Please design the base of a shelf-mounted robot, 120 a year. Datum: swing axis and shelf face, X forward, Z up.

- Shelf: M24 anchors at (±380, ±380), (±320, ±380), (±380, ±320); Ø12 dowels at (−410, 350), (410, −350).
- Swing reducer: Ø459.8 spigot, 28 long, seated at z = 200; 24 M16 screws on Ø500, the first at 7.5°.
- Connector panel: on x = −500, centred at z = 128, opening 416 × 178; M6 screws at y/z offsets (±224, ±104), (0, ±104), (±224, 0). Seventeen leads run from it to the axis and up.
- Floor of the hollow: M6 screws on bosses at z = 50, two at (−170, ±105) for the harness bar and one at (−125, 155) for an earth lug.
- Transport brackets: M16 screws in the outer wall at z = 88, at (−89, ±302) and (175, ±252), each square to its flat.
- Stop block: 60 × 120, underside at z = 238, centred on (−335, 0), M16 screws at y = ±38. With the swing drive at its peak against it, it takes 58 kN along Y.

A pin sweeps overhead, so stay below z = 255 within 400 mm of the axis. Loads: 30 kN down, 50 kN m overturning, 18.7 kN m about the axis. Oily air.

The base must pass 50 kN m to the shelf and still leave a hollow for seventeen leads. That shape suits a sand casting in cast iron, with one core for the whole room.

Tilting over a corner is the worst case. The farthest anchor is 0.537 m from the middle, the squared distances of all twelve add up to 1.56 m², and it sees 50 × 0.537 / 1.56 = 17 kN. The anchors stand in corner pads 45 thick. Only those pads are milled underneath. The 20 mm plate between them is relieved by 4 mm, so an uneven shelf can't rock the base on its middle.

An eight-sided wall, 606 over its flats and roughly 20 thick there, rises to a deep ring bored Ø460 for the reducer. The ring is at least 48 deep, so the M16 threads, 28 deep, end in solid iron.

At the back a box leads to the panel's opening. Its top carries a pocket 12 deep for the stop block, so the push goes into iron, and the screws only keep the block from tipping. On the flat between the pocket's round corners that is 58,000 / (36 × 12) = 134 MPa.

The model, in build123d:

```python
"""Base."""

import math
from collections import namedtuple
from functools import cache
from build123d import *

DRAFT, STOCK, LEAD_IN = 1, 3, 0.5
HEADROOM = 9  # every cut starts this far above its face
Thread = namedtuple("Thread", "pitch head key clear sink")
METRIC = {3: Thread(0.5, 5.5, 2.5, 3.4, 6.5), 4: Thread(0.7, 7, 3, 4.5, 8), 5: Thread(0.8, 8.5, 4, 5.5, 10), 6: Thread(1, 10, 5, 6.6, 11),
          8: Thread(1.25, 13, 6, 9, 14), 10: Thread(1.5, 16, 8, 11, 18), 12: Thread(1.75, 18, 10, 13.5, 20), 16: Thread(2, 24, 14, 17.5, 26),
          20: Thread(2.5, 30, 17, 22, 33), 24: Thread(3, 36, 19, 26, 40)}
Holes = namedtuple("Holes", "way at points d depth kind pitch tilt", defaults=("drill", None, None))  # kind: drill, ream, sink or tap; tilt: the frame of a slanted face
Bore = namedtuple("Bore", "way at centre steps cored", defaults=(0,))  # steps: (diameter, depth), widest first
Spigot = namedtuple("Spigot", "way at centre d height outside cored")
Flat = namedtuple("Flat", "way at outline deep", defaults=(0,))
Pocket = namedtuple("Pocket", "way at outline deep")  # milled from the solid
Undercut = namedtuple("Undercut", "way at centres d width")  # the back of a flange, faced by a disc cutter that comes in from the side
Groove = namedtuple("Groove", "way at centres d width")  # for a circlip in a bore; at: its outer flank
Keyseat = namedtuple("Keyseat", "key d z")  # on the +X side of a shaft
Bolts = namedtuple("Bolts", "size length grip points")


def polar(radius, angle, centre=(0, 0)):
    return centre[0] + radius * math.cos(math.radians(angle)), centre[1] + radius * math.sin(math.radians(angle))


def ring(diameter, count, start=0, centre=(0, 0)):
    return [polar(diameter / 2, start + 360 * k / count, centre) for k in range(count)]


def corners(x, y, centre=(0, 0)):
    return [(centre[0] + i * x, centre[1] + j * y) for i, j in ((1, 1), (-1, 1), (-1, -1), (1, -1))]


def tapped(bolts, way, at, depth=None):
    return Holes(way, at, bolts.points, bolts.size, depth or math.ceil(bolts.length - bolts.grip + 1.5 * METRIC[bolts.size].pitch), "tap")


def chain(arcs):
    """A face from arcs (start, middle or None, end) joined by straight lines."""
    points, edges = [p for arc in arcs for p in arc if p], []
    if sum(a[0] * b[1] - a[1] * b[0] for a, b in zip(points, points[1:] + points[:1])) < 0:
        arcs = [arc[::-1] for arc in arcs[::-1]]
    for (start, middle, end), following in zip(arcs, arcs[1:] + arcs[:1]):
        if middle:
            edges.append(Edge.make_three_point_arc(start, middle, end))
        if math.dist(end, following[0]) > 1e-6:
            edges.append(Edge.make_line(end, following[0]))
    return Face(Wire(edges))


def rounded(points, radius=0):
    """A polygon of corners (x, y) or (x, y, radius)."""
    arcs = []
    for before, corner, after in zip(points[-1:] + points[:-1], points, points[1:] + points[:1]):
        here, r = Vector(corner[:2]), corner[2] if len(corner) > 2 else radius
        a, b = ((Vector(p[:2]) - here).normalized() for p in (before, after))
        half = math.radians(a.get_angle(b)) / 2
        start, end = (tuple(here + v * (r / math.tan(half))) for v in (a, b))
        arcs.append((start, tuple(here + (a + b).normalized() * (r / math.sin(half) - r)) if r else None, end))
    return chain(arcs)


def oblong(x0, x1, y0, y1, radius=0):
    return rounded([(x0, y0), (x1, y0), (x1, y1), (x0, y1)], radius)


def belt(circles):
    """The outline that wraps circles (x, y, radius) anticlockwise; a negative radius is a hollow."""
    normals = [math.degrees(math.atan2(b[1] - a[1], b[0] - a[0]) - math.acos((a[2] - b[2]) / math.dist(a[:2], b[:2]))) for a, b in zip(circles, circles[1:] + circles[:1])]
    arcs = []
    for (x, y, r), first, last in zip(circles, normals[-1:] + normals[:-1], normals):
        sweep = (last - first) % 360 if r > 0 else -((first - last) % 360)
        arcs.append(tuple(polar(r, first + sweep * f, (x, y)) for f in (0, 0.5, 1)))
    return chain(arcs)


def disc(diameter, centre=(0, 0)):
    return Face(Wire.make_circle(diameter / 2, Plane(origin=centre)))


def half_section(points):
    return Plane.XZ * rounded(points)


WAYS = {"+X": Vector(1, 0, 0), "-X": Vector(-1, 0, 0), "+Y": Vector(0, 1, 0), "-Y": Vector(0, -1, 0), "+Z": Vector(0, 0, 1), "-Z": Vector(0, 0, -1)}
ACROSS = {"X": Plane.YZ, "Y": Plane.XZ, "Z": Plane.XY}


def spot(way, at, point=(0, 0)):
    u, v = point
    return Vector({"X": (at, u, v), "Y": (u, at, v), "Z": (u, v, at)}[way[-1]])


def seat(way, at, point=(0, 0)):
    """A place on a face, with its z out of the face."""
    return Plane(spot(way, at, point), x_dir=(0, 1, 0) if way[1] == "X" else (1, 0, 0), z_dir=WAYS[way]).location


def laid(outline, axis, at):
    return Pos(spot(axis, at)) * (ACROSS[axis] * outline)


def prism(outline, axis, start, end, mode=Mode.ADD):
    extrude(laid(outline, axis, start), end - start, dir=WAYS["+" + axis], mode=mode)


def barrel(diameter, axis, start, end, centre=(0, 0), mode=Mode.ADD):
    prism(disc(diameter, centre), axis, start, end, mode)


def draft_solid(outline, axis, parting, end, edge=0, taper=DRAFT):
    """An outline drawn from the parting with draft, its far edge rounded."""
    with BuildPart() as slab:
        extrude(outline, abs(end - parting), taper=taper)
        if edge:
            fillet(slab.faces().sort_by(Axis.Z)[-1].edges(), edge)
    upright = (end > parting) == (axis != "Y")
    return laid(slab.solid() if upright else slab.solid().mirror(Plane.XY), axis, parting)


def drafted(outline, axis, parting, *ends, edge=0, taper=DRAFT, mode=Mode.ADD):
    add([draft_solid(outline, axis, parting, end, edge, taper) for end in ends], mode=mode)


def spun(points, place=Location(), mode=Mode.ADD):
    revolve(place * half_section(points), Axis.Z.located(place), mode=mode)


def key_outline(key, z):
    return belt([(0, z + side * (key.length - key.width) / 2, key.width / 2) for side in (-1, 1)])


def pitch_of(holes):
    return holes.pitch or METRIC[holes.d].pitch


def drilled_depth(holes):
    return holes.depth + {"tap": 3 * pitch_of(holes) if holes.kind == "tap" else 0, "ream": 2}.get(holes.kind, 0)


def drill_size(holes):
    if holes.kind != "tap":
        return holes.d - (0.2 if holes.d < 13 else 0.5) * (holes.kind == "ream")
    core = holes.d - pitch_of(holes)
    return round(core + 0.01, 1) if core < 13 else round(2 * core) / 2


def lead_ins(bore):
    """The steps of a bore that get a chamfer: (diameter, depth of the shoulder)."""
    return [(d, top) for (wide, top), (d, deep) in zip(bore.steps, bore.steps[1:]) if wide - d >= 6 and deep - top >= 3 and top < 45]


def mouths(*cuts):
    """Where holes open, each with its z out of the face."""
    return [(holes.tilt or Location()) * seat(holes.way, holes.at, p) for holes in cuts for p in holes.points]


def cutter(cut):
    """The room that a cut takes away."""
    if isinstance(cut, (Flat, Pocket)):
        return [Solid.extrude(laid(cut.outline, cut.way[1], cut.at), WAYS[cut.way] * (cut.deep + HEADROOM))]
    if isinstance(cut, (Undercut, Groove)):
        return [Solid.extrude(laid(disc(cut.d, p), cut.way[1], cut.at), WAYS[cut.way] * -cut.width) for p in cut.centres]
    if isinstance(cut, Keyseat):
        return [Solid.extrude(laid(key_outline(cut.key, cut.z), "X", cut.d / 2 - cut.key.sunk), WAYS["+X"] * HEADROOM)]
    if isinstance(cut, Spigot):
        r = cut.d / 2
        points = [(0, 0), (r - LEAD_IN, 0), (r, -LEAD_IN), (r, -cut.height), (cut.outside / 2, -cut.height), (cut.outside / 2, HEADROOM), (0, HEADROOM)]
    else:
        steps = cut.steps if isinstance(cut, Bore) else [(cut.d, cut.depth), (drill_size(cut), drilled_depth(cut))][:1 + (cut.kind in ("tap", "ream"))]
        points, top = [(0, HEADROOM)], -HEADROOM
        for d, deep in steps:
            chamfered = isinstance(cut, Bore) and (d, top) in lead_ins(cut)
            points += [*([(d / 2 + LEAD_IN, -top), (d / 2, -top - LEAD_IN)] if chamfered else [(d / 2, -top)]), (d / 2, -deep)]
            top = deep
        points.append((0, -top))
    tool = Solid.revolve(half_section(points), 360, Axis.Z)
    return [place * tool for place in (mouths(cut) if isinstance(cut, Holes) else [seat(cut.way, cut.at, cut.centre)])]


def machine(cuts):
    for cut in cuts:
        add(cutter(cut), mode=Mode.SUBTRACT)


TOOLING_HOLE = 9  # holds the casting on the machine
FOOT, PLATE, FOOT_PAD, RELIEF = 860, 24, 45, 4
BASE_FLATS, BASE_BODY, BASE_TOP, NECK = 606, 168, 200, 546
BOX_X, BOX_WIDTH, BOX_TOP = -500, 475, 250
ANCHORS = [p for x, y in ((380, 380), (320, 380), (380, 320)) for p in corners(x, y)]  # M24 anchor bolts
BASE_DOWELS = [(-410, 350), (410, -350)]
BASE_TOOLING = [(375, 0), (0, 375), (0, -375), (-200, 375), (-200, -375)]
STOP_RADIUS, STOP_SIZE, STOP_SUNK, STOP_CORNER = 335, (60, 120, 57), 12, 12
STOP_BOLTS = Bolts(16, 65, 40, [(0, 38), (0, -38)])
SWING_CASE_BOLTS = Bolts(16, 70, 45, ring(500, 24, 7.5))
PANEL_Z = 128
PANEL_T = 4
BOX_OPENING = (416, 178)
GASKET_T = 4
FLOOR_BOSS, LUG = 50, (12, 1.5, 24)  # an earth lug's width, thickness and reach
BAR_BOLTS, EARTH_BOLT = Bolts(6, 14, PANEL_T, [(-170, 105), (-170, -105)]), Bolts(6, 12, LUG[1], [(-125, 155)])
PANEL_BOLTS = Bolts(6, 20, PANEL_T + GASKET_T, [*corners(224, 104), (0, 104), (0, -104), (224, 0), (-224, 0)])
BASE_CUTS = [
    *(Flat("-Z", 0, oblong(x - 115, x + 115, y - 115, y + 115, 12)) for x, y in corners(335, 335)),
    Bore("+Z", BASE_TOP, (0, 0), [(556, 0), (460, 52)], 454),
    Flat("+Z", BOX_TOP, oblong(-STOP_RADIUS - 54, -STOP_RADIUS + 54, -90, 90, 12)),
    Pocket("+Z", BOX_TOP - STOP_SUNK, Pos(-STOP_RADIUS, 0) * oblong(-STOP_SIZE[0] / 2 - 0.1, STOP_SIZE[0] / 2 + 0.1, -STOP_SIZE[1] / 2 - 0.1, STOP_SIZE[1] / 2 + 0.1, STOP_CORNER), STOP_SUNK),
    *(Holes(way, side * (BASE_FLATS / 2 - 1), [(x, 88)], 16, 14, "tap", tilt=Rot(0, 0, -side * angle)) for way, side in (("+Y", 1), ("-Y", -1)) for x, angle in ((-89, 0), (-54, 45))),  # for transport brackets
    Holes("+Z", FOOT_PAD, ANCHORS, 28, FOOT_PAD + 5),
    Holes("+Z", FOOT_PAD, BASE_DOWELS, 12, FOOT_PAD + 5, "ream"),
    Holes("+Z", PLATE, BASE_TOOLING, TOOLING_HOLE, PLATE + 2),
    tapped(SWING_CASE_BOLTS, "+Z", BASE_TOP), tapped(EARTH_BOLT._replace(points=BAR_BOLTS.points + EARTH_BOLT.points), "+Z", FLOOR_BOSS),
    tapped(STOP_BOLTS._replace(points=[(x - STOP_RADIUS, y) for x, y in STOP_BOLTS.points]), "+Z", BOX_TOP - STOP_SUNK),
    tapped(PANEL_BOLTS._replace(points=[(y, z + PANEL_Z) for y, z in PANEL_BOLTS.points]), "-X", BOX_X)]


@cache
def base_shell():
    half = FOOT / 2
    with BuildPart() as shell:
        drafted(oblong(-half, half, -half, half, 24), "Z", RELIEF, PLATE, edge=4)
        for i, j in corners(1, 1):
            pad = rounded([(i * (half - 2), j * (half - 2), 22), (i * 235, j * (half - 2), 12), (i * 235, j * 235, 12), (i * (half - 2), j * 235, 12)])
            drafted(pad, "Z", RELIEF, -STOCK)
            drafted(rounded([(i * (half - 2), j * (half - 2), 22), (i * 285, j * (half - 2), 20), (i * 158, j * 248, 12), (i * 248, j * 158, 12), (i * (half - 2), j * 285, 20)]), "Z", RELIEF, FOOT_PAD, edge=5)
        drafted(rounded(ring(BASE_FLATS / math.cos(math.pi / 8), 8, 22.5), 20), "Z", RELIEF, BASE_BODY, edge=12)
        drafted(disc(NECK + 4), "Z", RELIEF, BASE_TOP + STOCK)
        drafted(oblong(BOX_X - 8, -150, -BOX_WIDTH / 2 - 2, BOX_WIDTH / 2 + 2, 10), "Z", RELIEF, BASE_BODY + 14, edge=8)
        drafted(oblong(BOX_X - 7, -288, -BOX_WIDTH / 2 - 3, BOX_WIDTH / 2 + 3, 10), "Z", RELIEF, BOX_TOP - 3, edge=6)
        drafted(oblong(-STOP_RADIUS - 42, -STOP_RADIUS + 42, -80, 80, 8), "Z", BOX_TOP - 10, BOX_TOP + STOCK)
    return shell.part


@cache
def base_room():
    wide, high = BOX_OPENING[0] / 2, BOX_OPENING[1] / 2
    with BuildPart() as room:
        spun([(0, PLATE), (280, PLATE, 12), (280, 146, 12), (227, 146), (227, BASE_TOP + 40), (0, BASE_TOP + 40)])
        prism(oblong(-218, 218, PLATE + 2, 152, 12), "X", BOX_X + 22, -100)
        prism(oblong(-217, 217, PLATE + 3, BOX_TOP - 24, 12), "X", BOX_X + 21, -385)
        prism(oblong(-wide, wide, PANEL_Z - high, PANEL_Z + high, 12), "X", BOX_X - 10, BOX_X + 30)
        prism(oblong(-216, -84, 100, BOX_TOP - 25, 12), "X", -390, -308)
        prism(oblong(84, 216, 100, BOX_TOP - 25, 12), "X", -390, -308)
        prism(oblong(-98, 98, 100, BOX_TOP - 56, 12), "X", -391, -309)
        for p in BAR_BOLTS.points + EARTH_BOLT.points:
            barrel(26, "Z", PLATE - 1, FLOOR_BOSS, p, Mode.SUBTRACT)
        prism(oblong(-250, 250, -2, BOX_TOP + 2), "X", BOX_X - 20, BOX_X)  # the panel's face is cast against the core
    return room.part


shell = base_shell()
room = base_room()
cuts = BASE_CUTS

with BuildPart() as piece:
    add(shell)
    if room:
        add(room, mode=Mode.SUBTRACT)
    machine(cuts)

result = piece.part
```
